Inside a shock absorber, a piston with a 24.95 mm PTFE band runs in this tube, in oil at up to 50 bar, with a reservoir between it and a shell of 34.6 mm bore. Taking the shoulder of the base valve as zero, that valve's spigot, 25.25 mm across, reaches up 4.5 mm; the rod guide's spigot, also 25.25 mm, reaches down from a shoulder at 210 mm to 206 mm, and both must seal and stay centred. The closure above clamps the tube endwise with about 5 kN and a bump adds 2.5 kN; 30,000 are needed a year.

The bore is the sliding face, so I buy cold-drawn cylinder tube in S235, 25 mm inside and 27 mm outside, and use the bore as drawn. Honing 30,000 tubes would cost an operation that a PTFE band doesn't need.

The tube is cut and faced to 210 mm. Each end is bored to 25.2 mm for 5 mm, which gives the spigots a press fit of 0.05 mm and a true centre. A 0.7 mm taper joins this to the running bore, and a 0.2 mm chamfer starts the spigot.

The bored ends are the weak place. At 50 bar they see 5 x 25.2 / (2 x 0.9) = 70 MPa. Endwise, 7.5 kN on the 58 mm² left at the chamfered face is 130 MPa, against a yield of 235 MPa. The press fit asks for more: 210,000 x 0.05 / 25.2 = 417 MPa on a rigid spigot, so the ends yield as the spigots go in and keep a set of about 0.1%. That is acceptable, because even with the endwise 130 MPa taken off the yield, the wall grips with (235 - 130) x 0.9 / 12.6 = 7.5 MPa, above the oil's 5 MPa. Outside, 3.8 mm a side remains for the reservoir.

The model, in OpenSCAD:

```openscad
// Pressure tube.

$fn = 96;

lead_l = 0.7;
bore = 25;
cylinder_d = 27;
cylinder_l = 210;
// both ends are bored for the spigots of guide and base valve
end_bore = 25.2;
end_l = 5;
end_chamfer = 0.2;

end = [
    [bore / 2, end_l + lead_l],
    [end_bore / 2, end_l],
    [end_bore / 2, end_chamfer],
    [end_bore / 2 + end_chamfer, 0],
    [cylinder_d / 2, 0]
];

module tube() {
    rotate_extrude()
        polygon(concat(
            end,
            [for (i = [len(end) - 1 : -1 : 0]) [end[i][0], cylinder_l - end[i][1]]]
        ));
}

tube();
```
